Behind this skin, on the left of a robot platform, lies the battery. The skin must come off sideways while the deck stays on.

Datum: the column's axis on the floor; x to the rear, y to the left.
- Deck: top at 304, falling forward of x −55 on a radius of 420. Its edge is at y 355 near x −30, and y 332 at x 260. M4 screws from above at (−140, 340) and (124, 331).
- Front skin: a 45° seam on the line x + y = 58.
- Wheel-arch skin: starts at x 263.
- Side bumper: ends at x 46, top at 115.
- Corner cowl: stands on the bumper's front corner and covers the lower end of the front seam from outside, up to 161. One screw from outside holds it; it comes off before this skin.
- Floor pan: top at 51. A metal angle along it, x 47 to 273, offers an upright face at y 385. Two M5 screws from under the pan hold the angle, and it may leave with the skin.
- Nothing may stand out past y 475.
- Painted, indoors; no steel moulds.
- 10 a year.

A panel over half a metre long with a deep bulge would be dear to print, and ten a year pay for no mould. I vacuum form it from 3 mm ABS. The sheet thins as it is drawn: some 367 mm of section come from an opening of 243, which leaves about 2 mm on average. The program draws the full 3 throughout.

It is drawn sideways, the way it also leaves the platform. The flange under the deck would lie level along that draw, so it slopes by 3 in 100 to leave the tool. The bulge reaches about y 444 at its widest, well inside the limit, and the skin then turns in to an upright foot at y 385, which is bonded to the angle and takes it along. The angle's last 10 mm lie behind the wheel-arch skin, so that skin must come off first. Then the cowl, the deck's two screws and the angle's two must come out before this skin is free.

After forming, a router cuts the 45° front seam, the rear edge at x 261, 2 mm from the next skin, and the lower edge at 56. It also cuts a notch that clears the bumper by 2 mm above and 5.5 mm at its end, with a rounded corner so that no crack starts there. That corner's radius is 5: one of 10.5 would leave only 0.6 mm to the bumper's own upper corner, where 5 keeps the 2 mm too.

Two 8 mm holes in the flange take rubber well nuts for the deck's screws.

The part in build123d (millimetres):

```python
"""Left side panel. Origin and x are the brief's, z is up, but y runs to the right here: the panel lies at negative y."""

import functools
from math import asin, cos, degrees, radians, sin
from build123d import *

WALL = 3
DECK_TOP, DECK_SHEET = 304, 1.5
DECK_FLAT, DECK_ROLL = (-55, 570), 420  # the deck is flat between these two lines, and curves down at this radius beyond them
BODY_SEAM = 262
SILL = 56
CORNER_SEAM = 58  # the corner seams run at 45 degrees, where |y| + x is this
PANEL_INSIDE = 308  # the side panels reach in to here
RIM = [
    (-345, 0, 0, 17, 28, 56, -6, -17, 20),
    (-342, 80, 3, 17, 28, 58, -5, -14, 20),
    (-331, 160, 8, 20, 29, 62, 0, -3, 22),
    (-312, 228, 18, 27, 32, 67, 8, 18, 22),
    (-286, 281, 32, 35, 33, 70, 17, 52, 24),
    (-258, 316, 45, 42, 34, 72, 24, 77, 26),
    (-224, 336, 64, 46, 34, 73, 26, 58, 30),
    (-178, 348, 80, 51, 34, 75, 28, 38, 40),
    (-110, 355, 88, 58, 34, 77, 30, 30, 55),
    (-30, 355, 90, 68, 34, 76, 32, 30, 65),
    (60, 349, 90, 82, 34, 75, 39, 36, 70),
    (160, 339, 90, 98, 34, 75, 50, 46, 70),
    (260, 332, 90, 109, 34, 75, 57, 53, 70),
]
FENDER = [
    (370, 298, 365, 222, 335, 20, 111, 35),
    (490, 297, 445, 216, 390, 20, 112, 38),
    (590, 295, 492, 196, 425, 20, 112, 44),
    (668, 281, 517, 165, 450, 18, 112, 56),
    (714, 238, 530, 128, 468, 14, 112, 62),
    (754, 171, 537, 88, 482, 6, 111, 64),
    (790, 98, 541, 46, 492, -12, 110, 66),
    (815, 10, 543, -5, 498, -45, 109, 68),
]
BUMPER_X = -332
BUMPER_HIGH = 115
BUMPER_END = 46
HOOD_TOP = 462
WELL = 8  # hole for a well nut M4


def spun(profile):
    """The solid of a profile of (radius, z) about z."""
    with BuildPart() as part:
        with BuildSketch(Plane.XZ):
            Polygon(*profile, align=None)
        revolve(axis=Axis.Z)
    return part.part


def ring(inner, outer, z0, z1):
    return spun([(inner / 2, z0), (outer / 2, z0), (outer / 2, z1), (inner / 2, z1)])


def prism(points, z0, z1):
    with BuildPart() as part:
        with BuildSketch(Plane.XY.offset(z0)):
            Polygon(*points, align=None)
        extrude(amount=z1 - z0, dir=(0, 0, 1))
    return part.part


def cut(places, tool):
    add([p * tool for p in places], mode=Mode.SUBTRACT)


def drill(places, d, depth, above=0):
    """Plain holes, into the face at each place."""
    cut(places, ring(0, d, -depth, above))


def deck_slope(x):
    """Degrees by which the deck rises toward the rear."""
    return degrees(asin((max(DECK_FLAT[0] - x, 0) + min(DECK_FLAT[1] - x, 0)) / DECK_ROLL))


def deck_z(x):
    return DECK_TOP - DECK_ROLL * (1 - cos(radians(deck_slope(x))))


def under_deck(x, depth):
    return deck_z(x) - depth / cos(radians(deck_slope(x)))


def smooth(net):
    """The cubic curve that a net of points draws."""
    return Edge.make_bspline(net, [0] * 3 + list(range(len(net) - 2)) + [len(net) - 3] * 3, 3)


def rim_section(row, side=-1, sideways=False):
    """The inside of the body at one row of RIM: flange under the deck, bulge, hollow, wall. A panel that is drawn sideways has draft on its flange."""
    x, y, way, bulge, widest, ends, hollow, foot, soft = row
    out, under = Vector(-cos(radians(way)), side * sin(radians(way))), DECK_SHEET + WALL + (1.8 if sideways else 1.4)
    edge, draft = Vector(x, side * y, under_deck(x, under)), 0.03 + 0.04 * out.X**2 if sideways else sin(radians(way)) ** 4 * 0.03
    flange = [Vector(p.X, p.Y, under_deck(p.X, under) - draft * r) for r in (min(-70, x + 235), -20, 0.3 * bulge) for p in [edge + out * r]]
    drop = edge.Z - flange[-1].Z
    net = [(0.85 * bulge, drop + 0.25 * widest), (1.04 * bulge, widest), (bulge, ends - 14), ((bulge + hollow) / 2, ends), (hollow, ends + 0.3 * soft),
           (0.75 * hollow + 0.25 * foot, ends + soft), (foot, (ends + soft + edge.Z - 20) / 2), (foot, edge.Z - 20)]
    return smooth(flange + [edge + out * r - Vector(0, 0, s) for r, s in net])


def fender_section(row):
    """The same at one row of FENDER, where the section leans round the wheel arch."""
    *corners, bulge, widest = row
    edge, arch, foot = (Vector(x, -RIM[-1][1], z) for x, z in zip(corners[::2], corners[1::2]))
    down, on, wall = (arch - edge).normalized(), foot - arch, RIM[-1][7]
    net = [(edge - down * 2.1, -70), (edge - down * 0.6, -20), (edge + down, 0.3 * bulge), (edge + down * 0.25 * widest, 0.85 * bulge), (edge + down * widest, 1.04 * bulge),
           (arch - down * 14, bulge), (arch, (bulge + wall) / 2), (arch + on * 0.11, wall + 1), (arch + on * 0.36, wall), (arch + on * 0.68, wall), (foot, wall)]
    return smooth([p - Vector(0, r, 0) for p, r in net])


@functools.cache
def rim_face(part):
    """The inside of the "nose" or of the near "side"."""
    sections = {"nose": [rim_section(r, 1) for r in RIM[7:0:-1]] + [rim_section(r) for r in RIM[:8]],
                "side": [rim_section(r, sideways=True) for r in RIM[3:]] + [fender_section(r) for r in FENDER]}[part]
    return Shell.make_loft([Wire([s]) for s in sections]).faces()[0]


@functools.cache
def rim_sheet(part, inner=0, outer=WALL, span=(0, 1), rows=56, columns=48):
    """The sheet that lies on that face, from inner to outer."""
    face = rim_face(part)
    out = 1 if face.normal_at(0.45, 0.5).dot(face.position_at(0.45, 0.5) - Vector(0, 0, 150)) > 0 else -1
    grid = [[(face.position_at(i / columns, v), face.normal_at(i / columns, v) * out) for i in range(columns + 1)] for k in range(rows + 1) for v in [span[0] + (span[1] - span[0]) * k / rows]]
    skins = [Shell.make_loft([Wire([Edge.make_spline([p + n * d for p, n in row], parameters=list(range(columns + 1)))]) for row in grid]).faces()[0] for d in (inner, outer)]
    rims = [Face.make_surface_from_curves(a, b) for a, b in zip(skins[0].edges(), skins[1].edges())]
    return Solid(Shell(skins + rims)).fix()


def corner_plan(side, gap):
    """Two points of a corner seam in plan, moved back by gap."""
    return [(CORNER_SEAM + gap - y, side * y) for y in (PANEL_INSIDE, 500)]


def on_deck(x, y, depth=0):
    """A place on the deck, or so far under its top."""
    return Pos(x, y, deck_z(x)) * Rot(0, -deck_slope(x), 0) * Pos(0, 0, -depth)


PANEL_SPOTS = {"side panel": ((-140, 340), (124, 331)), "fender": ((290, 322), (450, 322))}


def panel_screws(panel, side):
    return [on_deck(x, side * y) for x, y in PANEL_SPOTS[panel]]


SIDE_PLAN = corner_plan(-1, 1) + [(BODY_SEAM - 1, -500), (BODY_SEAM - 1, -PANEL_INSIDE)]


def bumper_notch():
    with BuildSketch(Plane.XZ.offset(PANEL_INSIDE - 10)) as notch:
        with Locations((BUMPER_END + 5.5, BUMPER_HIGH + 2)):
            RectangleRounded(BUMPER_END - BUMPER_X + 40, BUMPER_HIGH - SILL + 18, 5, align=Align.MAX)  # a larger radius would come too near the bumper's corner
    return notch.sketch


@functools.cache
def make_left_side_panel():
    with BuildPart() as panel:
        add(rim_sheet("side"))
        add(prism(SIDE_PLAN, SILL, HOOD_TOP), mode=Mode.INTERSECT)
        extrude(bumper_notch(), 200, dir=(0, -1, 0), mode=Mode.SUBTRACT)
        drill(panel_screws("side panel", -1), WELL, 12)
    return panel.part


result = make_left_side_panel()
```
